A case guide on a conveyor is set to width by sliding short rods through fixed posts. Each rod is fastened square to a 5 mm steel bracket by an M8 screw, and passes through a 16 bore, 25 long, where the tip of another M8 screw clamps it; between bracket and post 17 to 42 mm must be adjustable. The guide hangs 82 below the rod and is pushed with up to 50 N along the rod's direction. Output is 150 a year, for a dry packing hall where surfaces are wiped down.

At the widest distance the rod has to span 42 and fill the 25 bore, which makes 67. I make it 80, so 13 still stands out behind the post and shows that it is fully held.

The diameter is 15.9, which slides in the 16 bore without rattling much. The push on the guide bends the rod by 50 x 82 = 4.1 N m. At the threaded end, where it is weakest, that is about 11 MPa.

I choose 303 stainless steel. It turns easily and needs no coating, which the clamp screw would soon scrape off.

One end is faced and tapped M8, 14 deep, and its full face seats on the bracket to keep the rod square. The other end has a 1 mm chamfer that leads it into the post. Turned from bar and parted off, it needs no milling.

The part in CadQuery (millimetres):

```python
"""Guide rod."""

import cadquery as cq

GUIDE_ROD = (16, 80)
PITCH = {3: 0.5, 4: 0.7, 5: 0.8, 6: 1, 8: 1.25, 10: 1.5, 12: 1.75, 16: 2}


def tapped(size, depth):
    """Blind threads, with the tap drill going three pitches deeper."""
    thread = cq.Workplane("XY").circle(size / 2).extrude(depth)
    drill = cq.Workplane("XY").circle(round(size - PITCH[size], 1) / 2).extrude(depth + 3 * PITCH[size])
    return thread.union(drill)


diameter, length = GUIDE_ROD
rod = (
    cq.Workplane("XY")
    .circle((diameter - 0.1) / 2)
    .extrude(length)
    .faces(">Z")
    .edges()
    .chamfer(1)
    .cut(tapped(8, 14))
)

result = rod
```
